Customers bolt their tooling to this piece, which rides on top of a linear axis. 500 a year. Measure from the carriage's centre and the beam's top face.

It sits on a steel bar 16 mm wide and 103.5 mm long, whose top is 4.1 mm above the beam, with M4 threads at x ±4.5, y ±33. The bar passes through a slot 18 mm wide in the beam. At y 52 to 54 a belt lies 1.8 mm below the beam's top, and chips should not enter the slot there.

Tooling: six M5 at x ±22.5, y -40, 0 and 40. Load: 500 N down or sideways at the top face, or 12 N m.

The beam is 60 mm wide. Beside it stand two limit switches with 5 mm rollers centred at x 39.2, their tops 3 mm above the beam. This piece must press them by 1.5 mm as it arrives from either direction. Some customers want the switches on the other side. The top may stand up to 20 mm above the beam.

Pressing the rollers by 1.5 mm puts the underside 1.5 mm above the beam, so the plate itself can be the cam. It is 75 × 108 × 10 mm, flush with the beam on one side and 15 mm beyond it on the other, over the rollers. A 30° ramp 7.5 mm long at each end of the overhang presses a roller down from either direction.

I mill it from 6061-T6 plate, underside and cam first, and anodise it.

A pocket 2.6 mm deep and 16.1 mm wide drops over the steel bar, so the bar's sides locate the plate. Pocket and screws are symmetrical: turned half round, the plate puts its cam on the other side. Four counterbored M4 screws hold it, with heads sunk below the tooling face.

At each end a tongue 17 mm wide reaches 3 mm down from the underside into the slot, to 0.3 mm above the belt, and keeps coarse chips out. It leaves 0.5 mm of the slot open on each side, where only fine chips pass; a tongue as narrow as the bar, 16 mm, would leave 1 mm a side and let in chips twice as thick. The M5 threads run through the full 10 mm. The beam lies only 1.5 mm below them, so customers must be told that their screws may reach 10 mm into the plate at most: a longer one scores the beam and jams the carriage.

CAD program (FreeCAD, mm):

```python
"""Carriage plate. z = 0 is its underside, 1.5 mm above the beam's top face; x and y run from the carriage's centre. The clamp is the steel bar that it sits on."""

import math
import FreeCAD as App
import Part
from FreeCAD import Vector

AXIS_Z = 22.3
LEAD = 0.3  # lead-in at the mouth of each tapped or reamed hole
PITCH = {3: 0.5, 4: 0.7, 5: 0.8, 6: 1.0, 8: 1.25}
CORE = {3: 2.5, 4: 3.3, 5: 4.2, 6: 5.0, 8: 6.8}
CLEAR = {3: 3.4, 4: 4.5, 6: 6.6, 8: 9.0}
HEAD_SEAT_D, HEAD_SEAT_DEPTH = 8, 4.5  # counterbore for an M4 cap screw
BEAM_W = 60
BELT_BACK = 0.8
PULLEY_D = 30.15
BELT_OUT = PULLEY_D / 2 + BELT_BACK
CARRIAGE_L = 108
CLAMP_W = 16
CLAMP_T = 6
CLAMP_SQUEEZE = 0.1
NECK_TOP = BELT_OUT - CLAMP_SQUEEZE
CLAMP_TOP = NECK_TOP + CLAMP_T
PLATE_W, PLATE_T, PLATE_Z = 75, 10, 41.5 - AXIS_Z
TONGUE_W, TONGUE_H, TONGUE_T = 17, 3, 2  # at each end the plate reaches down into the 18 mm opening, 0.5 clear a side
CLAMP_PLAY, DOGBONE_D = 0.1, 5  # the plate sits on the clamp either way round
PLATE_HOLES = [(x, y) for x in (-22.5, 22.5) for y in (-40, 0, 40)]
PLATE_SCREWS = [(x, y) for y in (-33, 33) for x in (-4.5, 4.5)]
CAM_X, CAM_L, CAM_ANGLE = 29.5, 7.5, 30
CAM_RISE = CAM_L * math.tan(math.radians(CAM_ANGLE))
DOWN = Vector(0, 0, -1)


def tapped(size, at, depth=None, lead=LEAD):
    """A thread to that depth, its core hole three pitches deeper."""
    hole = reamed(size, at, depth or BEAM_W, lead)
    if depth:
        hole = hole.fuse(Part.makeCylinder(CORE[size] / 2, depth + 3 * PITCH[size], at, DOWN))
    return hole


def reamed(d, at, depth, lead=LEAD):
    hole = Part.makeCylinder(d / 2, depth, at, DOWN)
    if lead:
        hole = hole.fuse(Part.makeCone(d / 2 + lead, d / 2, lead, at, DOWN))
    return hole


def prism(points, along):
    return Part.Face(Part.makePolygon(points + points[:1])).extrude(along)


end, edge = CARRIAGE_L / 2, PLATE_W - BEAM_W / 2
part = Part.makeBox(PLATE_W, CARRIAGE_L, PLATE_T, Vector(-BEAM_W / 2, -end, 0))

# they run out sideways at the same angle
runout = prism(
    [
        Vector(CAM_X, -end, 0),
        Vector(edge, -end, 0),
        Vector(edge, -end, 2 * CAM_RISE),
        Vector(CAM_X + 2 * CAM_L, -end, 2 * CAM_RISE),
    ],
    Vector(0, 2 * end, 0),
)
for way in (1, -1):  # the cam's two ramps
    ramp = prism(
        [Vector(0, way * (end - CAM_L), 0), Vector(0, way * end, 0), Vector(0, way * end, CAM_RISE)],
        Vector(edge, 0, 0),
    )
    part = part.cut(ramp.common(runout))

tongues = [
    Part.makeBox(TONGUE_W, TONGUE_T, TONGUE_H, Vector(-TONGUE_W / 2, y, -TONGUE_H))
    for y in (-end, end - TONGUE_T)
]
part = part.multiFuse(tongues).removeSplitter()

# the pocket for the clamp
x, y, r = (CLAMP_W + CLAMP_PLAY) / 2, end - TONGUE_T, DOGBONE_D / 2
pocket = Part.Wire([
    Part.makeLine(Vector(-x, -y, 0), Vector(x, -y, 0)),
    Part.Arc(Vector(x, -y, 0), Vector(x + r, -y + r, 0), Vector(x, -y + 2 * r, 0)).toShape(),
    Part.makeLine(Vector(x, -y + 2 * r, 0), Vector(x, y - 2 * r, 0)),
    Part.Arc(Vector(x, y - 2 * r, 0), Vector(x + r, y - r, 0), Vector(x, y, 0)).toShape(),
    Part.makeLine(Vector(x, y, 0), Vector(-x, y, 0)),
    Part.Arc(Vector(-x, y, 0), Vector(-x - r, y - r, 0), Vector(-x, y - 2 * r, 0)).toShape(),
    Part.makeLine(Vector(-x, y - 2 * r, 0), Vector(-x, -y + 2 * r, 0)),
    Part.Arc(Vector(-x, -y + 2 * r, 0), Vector(-x - r, -y + r, 0), Vector(-x, -y, 0)).toShape(),
])
part = part.cut(Part.Face(pocket).extrude(Vector(0, 0, CLAMP_TOP - PLATE_Z)))

for x, y in PLATE_HOLES:
    part = part.cut(tapped(5, Vector(x, y, PLATE_T)))
for x, y in PLATE_SCREWS:
    at = Vector(x, y, PLATE_T)
    part = part.cut(Part.makeCylinder(CLEAR[4] / 2, 2 * PLATE_T, at, DOWN))
    part = part.cut(Part.makeCylinder(HEAD_SEAT_D / 2, HEAD_SEAT_DEPTH, at, DOWN))

result = part.removeSplitter()
Part.show(result)
```
